A robot's wrist swings between the two arms of a fork and contains the gears that turn the tool. Origin: where the bend axis y meets the tool axis x; in mm.
- The fork's inner faces are at y = 35.5 and y = -36.2, its root at x = -94. The wrist swings 135° each way. At zero a 3 mm pin passes through the fork's -y arm into the wrist, at x = 0, z = 27.5.
- Bend reducer on the +y side: its case, 55 across, reaches in from the fork; its output, 36 across, ends at y = 13.5, with six M3 threads and two 3 mm dowels on a 28 circle, and a 5 mm grease hole in its middle.
- On the -y side a journal, 35 across with an 18 nose, seats at y = -28 on three M3 screws on a 26 circle.
- Tool drive on the front face at x = 33: spigot 22, four M3 screws on a 49 circle, a 3 mm dowel at y = -21.2, z = -8.8, and a 3 mm grease hole at y = 0, z = -14.5.
- Two mitre gears, 17 across, have their axes crossing at the origin and run in grease. Their mesh is checked at assembly.
- 18 N m at peak, light splashes, low weight.
- 800 a year.

Three round seats meet round a greased gear room, so I cast the body in A356 round two cores and machine only the seats and a relief beside one gear. It is a box 58 mm wide and 68 mm high with 4 mm walls at the rear, and round bosses reach y = ±34.5, 1 mm short of the fork on the +y side and 1.7 mm on the other.

The rear, at x = -58, is open for a cap on four M3 threads. The mesh is looked at through that opening. The far corner swings at √(58² + 34²) = 67 mm, well inside the fork's root.

Between the gear room and the bend reducer stands a 4.5 mm wall, which the reducer's six screws clamp, with 2.85 mm of it under their sunk heads. A driver can reach them only from the other side, so their counterbores run on through the journal's seat, and they go in before the journal does. A hole through the same wall passes grease to the gears, and an M6 hole underneath lets it out.

The cast face of that wall, at y = 9, would by itself clear the tool's gear by only 0.4 mm, and a core can shift by more than that. So a 20 mm cutter runs on through the tool drive's bore to x = 4, and cuts this face back to y = 10 beside the gear. That gives 1.4 mm wherever the core lies, leaves 3.5 mm of wall there, and stays clear of the six screws' seats at y = 10.65. Moving the core instead would leave those seats only 0.65 mm to clean up.

The part in build123d (millimetres):

```python
"""Wrist body."""

import math
from collections import namedtuple
from build123d import *

X, Y, Z = Vector(1, 0, 0), Vector(0, 1, 0), Vector(0, 0, 1)
DRAFT = 1.5
STOCK = 2
LEAD = 0.5  # lead-in chamfer on bores and spigots
PITCH = {3: 0.5, 4: 0.7, 5: 0.8, 6: 1, 8: 1.25, 10: 1.5, 20: 1.5}
CLEARANCE = {3: 3.4, 4: 4.5, 5: 5.5, 6: 6.6, 8: 9}
COUNTERBORE = {3: 6.5, 4: 8, 5: 9.5, 6: 11, 8: 14}
BUTTON_HEADS = {3: (5.7, 1.65, 2), 4: (7.6, 2.2, 2.5), 5: (9.5, 2.75, 3), 8: (14, 4.4, 5)}
GREASE_WAY = 3
Reducer = namedtuple("Reducer", "wave cup cam pilot recess flange circle screw grip pin output length out_screws out_dowels shaft shaft_end port")
SIZE_14 = Reducer(35, (3, 13), 5, 0, 40, (55, 15.5), 49, 3, 0, (46, 202.5), 36, 22, (28, 3, 6, 30), (28, 60), 6, 8, (14.5, 0))
B6807 = (35, 47, 7)
DOWEL_D = 3
DOWEL_L = 12
CASE_HOLD = 4.5
DOWEL_HOLE = 3.1
BOSS_D = 9
FORK_GAP = 35.5
FORK_WALL = 4
BEND_ZERO = 27.5
WRIST_REAR, WRIST_FRONT, WRIST_HALF, WRIST_H, WRIST_EDGE = -58, 33, 29, 34, 8
WRIST_BOSS_R = 33
WRIST_BOSS_Y = 34.5
CAP_SCREWS = (23.5, 28.5)
GEAR_ROOM, WRIST_OUTLET = (-20, 9, 20), (0, -5)
CARTRIDGE_D = 22
CARTRIDGE_T = 3
JOURNAL_SEAT = 28
JOURNAL_NOSE = 18
JOURNAL_CIRCLE = 26
Bore = namedtuple("Bore", "at way d depth lead", defaults=(LEAD,))  # at: on the face; way: out of the metal
Holes = namedtuple("Holes", "kind points way size depth sink", defaults=(0, 0))  # sink: counterbore above the points


def side(y):
    """The plane at y whose sketch axes are X and Z."""
    return Plane.XZ.offset(-y)


def facing(at, way):
    return Plane(at, x_dir=Y if abs(Vector(way).X) > 0.9 else X, z_dir=way)


def seat(at, way, turn=0):
    return Location(facing(at, way)) * Rot(0, 0, turn)


def polar(radius, degrees):
    return radius * math.cos(math.radians(degrees)), radius * math.sin(math.radians(degrees))


def ring(at, way, circle, count, start=0.0):
    """The points of a bolt circle."""
    return [facing(at, way).from_local_coords(polar(circle / 2, start + 360 * k / count)) for k in range(count)]


def peg(at, way, d, length, draft=0.0, mode=Mode.ADD):
    """A round boss or hole from at along way; draft narrows it as it goes."""
    with Locations(facing(at, way)):
        if draft:
            Cone(d / 2, d / 2 - length * math.tan(math.radians(draft)), length, align=(Align.CENTER, Align.CENTER, Align.MIN), mode=mode)
        else:
            Cylinder(d / 2, length, align=(Align.CENTER, Align.CENTER, Align.MIN), mode=mode)


def chamfered(profile):
    """The corners (r, z) of a profile whose points may name a chamfer as a third number."""
    corners = []
    for before, point, after in zip(profile[-1:] + profile, profile, profile[1:] + profile[:1]):
        if len(point) == 2 or not point[2]:
            corners.append(tuple(point[:2]))
            continue
        for other in (before, after):
            share = point[2] / math.dist(point[:2], other[:2])
            corners.append(tuple(p + (o - p) * share for p, o in zip(point[:2], other[:2])))
    return corners


def spun(profile):
    """A profile (r, z) revolved about Z."""
    with BuildPart() as body:
        with BuildSketch(Plane.XZ):
            Polygon(*chamfered(profile), align=None)
        revolve(axis=Axis.Z)
    return body.part


def tube(inner, outer, z0, z1, edge=0.0):
    """The profile of a plain ring."""
    return [(inner / 2, z0, edge if inner else 0), (outer / 2, z0, edge), (outer / 2, z1, edge), (inner / 2, z1, edge if inner else 0)]


def pilot_depth(holes):
    return holes.depth + 3 * PITCH[holes.size]


def hole_profile(holes):
    r, depth = holes.size / 2, holes.depth
    if holes.kind == "tapped":
        core = (holes.size - PITCH[holes.size]) / 2
        return [(0, 1), (r, 1), (r, -depth), (core, -depth), (core, -pilot_depth(holes)), (0, -pilot_depth(holes) - 0.6 * core)]
    if holes.kind == "reamed blind":
        return [(0, 1), (r, 1), (r, -depth), (r - 0.1, -depth), (r - 0.1, -depth - 1), (0, -depth - 1 - 0.6 * r)]
    if holes.kind == "clearance":
        r = CLEARANCE[holes.size] / 2
    if holes.sink:
        sink_r = COUNTERBORE[holes.size] / 2
        return [(0, holes.sink), (sink_r, holes.sink), (sink_r, 0), (r, 0), (r, -depth), (0, -depth)]
    return tube(0, 2 * r, -depth, 1)


def drill(*patterns):
    """Cuts patterns of holes: tapped, tapped through, clearance, reamed, reamed blind, drilled or notch."""
    for holes in patterns:
        tool = spun(hole_profile(holes))
        add([seat(point, holes.way) * tool for point in holes.points], mode=Mode.SUBTRACT)


def bore(*bores):
    """Cuts round seats, each with its lead-in."""
    for b in bores:
        r = b.d / 2
        mouth = [(r + b.lead, 0), (r, -b.lead)] if b.lead else [(r, 0)]
        add(seat(b.at, b.way) * spun([(0, 0), *mouth, (r, -b.depth), (0, -b.depth)]), mode=Mode.SUBTRACT)


def skim(at, way):
    """Faces off all that stands beyond a plane."""
    split(bisect_by=facing(at, way), keep=Keep.BOTTOM)


def draft_face(at, way, pull):
    """Leaves a face its machining stock, with draft to both sides of the parting."""
    for s in (1, -1):
        split(bisect_by=Plane(Vector(at) + way * (STOCK + 1), z_dir=way + pull * s * 0.02), keep=Keep.BOTTOM)


def rounded(corners):
    """A face through corners (u, v, radius)."""
    with BuildSketch() as sketch:
        Polygon(*[c[:2] for c in corners], align=None)
        for u, v, radius in corners:
            if radius:
                fillet(sketch.vertices().sort_by_distance((u, v, 0))[0], radius)
    return sketch.face()


def oblong(u0, u1, v0, v1, radius=0):
    return rounded([(u0, v0, radius), (u1, v0, radius), (u1, v1, radius), (u0, v1, radius)])


def drawn(face, way, depth, edge=0.0, draft=DRAFT):
    """What a face sweeps as it leaves the mould along way, with its far edge rounded."""
    with BuildPart() as block:
        extrude(face if face.normal_at().dot(way) > 0 else -face, depth, taper=draft)
        if edge:
            fillet(block.faces().sort_by(Axis((0, 0, 0), way))[-1].edges(), edge)
    return block.part


def less_bosses(face, points, d, blend=0.0):
    """The opening inside a rim, which leaves a boss round each screw."""
    with BuildSketch() as opening:
        add(face)
        with Locations(*points):
            Circle(d / 2, mode=Mode.SUBTRACT)
        if blend:
            offset(amount=-blend)
            offset(amount=blend)
    return opening.face()


def grid(du, dv, centre=(0, 0)):
    return [(centre[0] + a * du / 2, centre[1] + b * dv / 2) for a, b in ((1, 1), (-1, 1), (-1, -1), (1, -1))]


def dowels(at, way, size):
    return ring(at, way, size.out_dowels[0], 2, size.out_dowels[1])


def output_ring(at, way, size):
    circle, _, count, first = size.out_screws
    return ring(at, way, circle, count, first)


def case_pin(at, way, size, turn=0):
    """Where a dowel clocks a reducer's case."""
    return ring(at, way, size.pin[0], 1, size.pin[1] + turn)


def pin_holes(points, way, pin_depth):
    """Blind holes, with room under each dowel."""
    return Holes("reamed blind", points, way, DOWEL_D, pin_depth + 0.5)


BEND_FACE = FORK_GAP - SIZE_14.length
CAP_POINTS = grid(2 * CAP_SCREWS[0], 2 * CAP_SCREWS[1])
BEND_POCKET = [Bore((0, WRIST_BOSS_Y, 0), Y, SIZE_14.flange[0] + 1.5, WRIST_BOSS_Y - BEND_FACE - 2), Bore((0, BEND_FACE + 2, 0), Y, SIZE_14.output, 2, 0.3)]
JOURNAL_BORE = Bore((0, -WRIST_BOSS_Y, 0), -Y, B6807[0], WRIST_BOSS_Y - JOURNAL_SEAT)
JOURNAL_WAY = Bore((0, -JOURNAL_SEAT, 0), -Y, JOURNAL_NOSE + 1, JOURNAL_SEAT + GEAR_ROOM[0] + 1, 0)
JOURNAL_THREADS = Holes("tapped through", ring(JOURNAL_WAY.at, -Y, JOURNAL_CIRCLE, 3), -Y, 3, JOURNAL_SEAT + GEAR_ROOM[0])
CARTRIDGE_BORE = Bore((WRIST_FRONT, 0, 0), X, CARTRIDGE_D, WRIST_FRONT - GEAR_ROOM[2] + 1)
GEAR_WAY = Bore(CARTRIDGE_BORE.at, X, 20, WRIST_FRONT - 4, 0)  # cuts the cast wall back beside the tool's gear, in to x = 4, as a core can shift
BEND_HEADS = GEAR_ROOM[1] + BUTTON_HEADS[3][1]  # the counterbores run on through the journal's seat, for the screws and their driver
BEND_OUTPUT_HOLES = Holes("clearance", output_ring((0, BEND_HEADS, 0), Y, SIZE_14), -Y, 3, BEND_FACE - BEND_HEADS, BEND_HEADS + JOURNAL_SEAT + 1)
BEND_DOWEL_HOLES = Holes("reamed", dowels((0, BEND_FACE, 0), -Y, SIZE_14), Y, DOWEL_HOLE, BEND_FACE - GEAR_ROOM[1])
NOSE_PIN_HOLE = pin_holes(case_pin(CARTRIDGE_BORE.at, X, SIZE_14), X, DOWEL_L - CARTRIDGE_T - CASE_HOLD)
WRIST_ZERO_HOLE = pin_holes([Vector(0, -WRIST_BOSS_Y, BEND_ZERO)], -Y, 5)
BEND_WAY = Holes("drilled", [Y * BEND_FACE], Y, 5, BEND_FACE - GEAR_ROOM[1])
NOSE_WAY = Holes("drilled", [Vector(WRIST_FRONT, 0, -SIZE_14.port[0])], X, GREASE_WAY, WRIST_FRONT - GEAR_ROOM[2] + 1)
WRIST_OUTLET_HOLE = Holes("tapped through", [Vector(*WRIST_OUTLET, -WRIST_H)], -Z, 6, WRIST_H - GEAR_ROOM[2] - 1)
NOSE_HOLES = Holes("tapped", ring(CARTRIDGE_BORE.at, X, SIZE_14.circle, 4, 45), X, 3, 6)
CAP_HOLES = Holes("tapped", [Vector(WRIST_REAR, *p) for p in CAP_POINTS], -X, 3, 7.5)


def wrist_section(inset=0.0):
    return oblong(inset - WRIST_HALF, WRIST_HALF - inset, inset - WRIST_H, WRIST_H - inset, WRIST_EDGE - inset)


def wrist_opening():
    return less_bosses(wrist_section(FORK_WALL), CAP_POINTS, BOSS_D, 2)


def wrist_skin():
    profile = side(0) * oblong(WRIST_REAR - 20, WRIST_FRONT + 20, -WRIST_H - 0.3, WRIST_H + 0.3, 10)
    with BuildPart() as skin:
        for way in (Y, -Y):
            add(drawn(profile, way, WRIST_HALF, WRIST_EDGE, 1))
            peg((0, 0, 0), way, 2 * WRIST_BOSS_R + 1, WRIST_BOSS_Y + STOCK, 1.2)
        draft_face((WRIST_REAR, 0, 0), -X, Y)
        draft_face((WRIST_FRONT, 0, 0), X, Y)
    return skin.part


def wrist_room():
    """Room round the greased bevel pair."""
    y0, y1, reach = GEAR_ROOM
    with BuildPart() as room:
        extrude(Plane.YZ.offset(WRIST_REAR - 5) * wrist_opening(), -WRIST_BOSS_R - WRIST_REAR + 5)
        extrude(side(y0) * oblong(-WRIST_BOSS_R - 5, reach, -reach - 1, reach + 1, 8), y1 - y0, dir=Y)
        peg((0, y0 + 1, 0), -Y, JOURNAL_WAY.d - 2 * STOCK, 20)
        peg((0, -JOURNAL_SEAT - STOCK, 0), -Y, JOURNAL_BORE.d - 2 * STOCK, 10)
    return room.part


def wrist_pocket():
    """Room for the bend reducer."""
    with BuildPart() as pocket:
        peg((0, WRIST_BOSS_Y + STOCK + 1, 0), -Y, BEND_POCKET[0].d - 3, BEND_POCKET[0].depth + 1, 3)
    return pocket.part


with BuildPart() as body:
    add(wrist_skin())
    add([wrist_room(), wrist_pocket()], mode=Mode.SUBTRACT)
    for at, way in (((WRIST_REAR, 0, 0), -X), ((WRIST_FRONT, 0, 0), X), ((0, WRIST_BOSS_Y, 0), Y), ((0, -WRIST_BOSS_Y, 0), -Y)):
        skim(at, way)
    bore(*BEND_POCKET, JOURNAL_BORE, JOURNAL_WAY, CARTRIDGE_BORE, GEAR_WAY)
    drill(BEND_OUTPUT_HOLES, NOSE_HOLES, JOURNAL_THREADS, CAP_HOLES, BEND_DOWEL_HOLES, NOSE_PIN_HOLE, WRIST_ZERO_HOLE, BEND_WAY, NOSE_WAY, WRIST_OUTLET_HOLE)

result = body.part
```
